A palletizing robot stands on a pedestal in the middle of a welded steel base, and a pair of lengthwise members under the deck carries it. Design that member. It fits between two end beams whose facing sides are 1,158.4 mm apart, and is welded to them and to the deck, whose underside is 165 mm above the floor; 30 mm must stay free below. Its inner side, 204.6 mm from the base's centreline, meets the ends of two bars that take the pedestal's bolts, 150 mm either side of the pedestal's axis. Each member takes a couple of 700 N m near its middle and may let the pedestal tilt by 0.3 mrad at most. The base is painted after welding. 400 are needed a year.

Tilt decides this beam, since stress is low. I take mild steel box section, 127 mm high, 50.8 wide, with a 4.76 mm wall: I is about 2.9 × 10⁶ mm⁴. A couple at mid-length turns it by M L / (12 E I) = 700,000 × 1,158 / (12 × 210,000 × 2.9 × 10⁶) = 0.11 mrad. A 50.8 mm square tube of the same wall has a tenth of that stiffness and would tilt 1.1 mrad. The height leaves 38 mm above the floor.

Stock section only needs sawing square to 1,158.4 mm. Its flat top lies against the deck, and the welds fill the grooves that its 8 mm corner radii leave there. Both ends are closed by the end beams, so one 6 mm hole in a side wall, a quarter of the length from one end, lets the hot air out during welding. The beam is powder-coated with the finished base.

CAD program (FreeCAD, mm):

```python
"""Inner beam, drawn on end: z runs along it from one end, y is its height, and x points away from the base's centreline."""

import FreeCAD as App
import Part
from FreeCAD import Vector

DECK_X0, DECK_X1 = -655, 605
w, h, wall, r = 50.8, 127, 4.76, 8  # walls and inner beams
X = Vector(1, 0, 0)
length = DECK_X1 - DECK_X0 - 2 * w


def rounded_bar(w, h, r):
    bar = Part.makeBox(w, h, length, Vector(-w / 2, -h / 2, 0))
    corners = [e for e in bar.Edges if abs(e.Length - length) < 1e-6]
    return bar.makeFillet(r, corners)


tube = rounded_bar(w, h, r).cut(rounded_bar(w - 2 * wall, h - 2 * wall, r - wall))

BEAM_VENT = Part.makeCylinder(6 / 2, wall + 2, Vector(-w / 2 - 1, 0, length / 4), X)  # lets the air out in welding
tube = tube.cut(BEAM_VENT)

result = tube
Part.show(result)
```
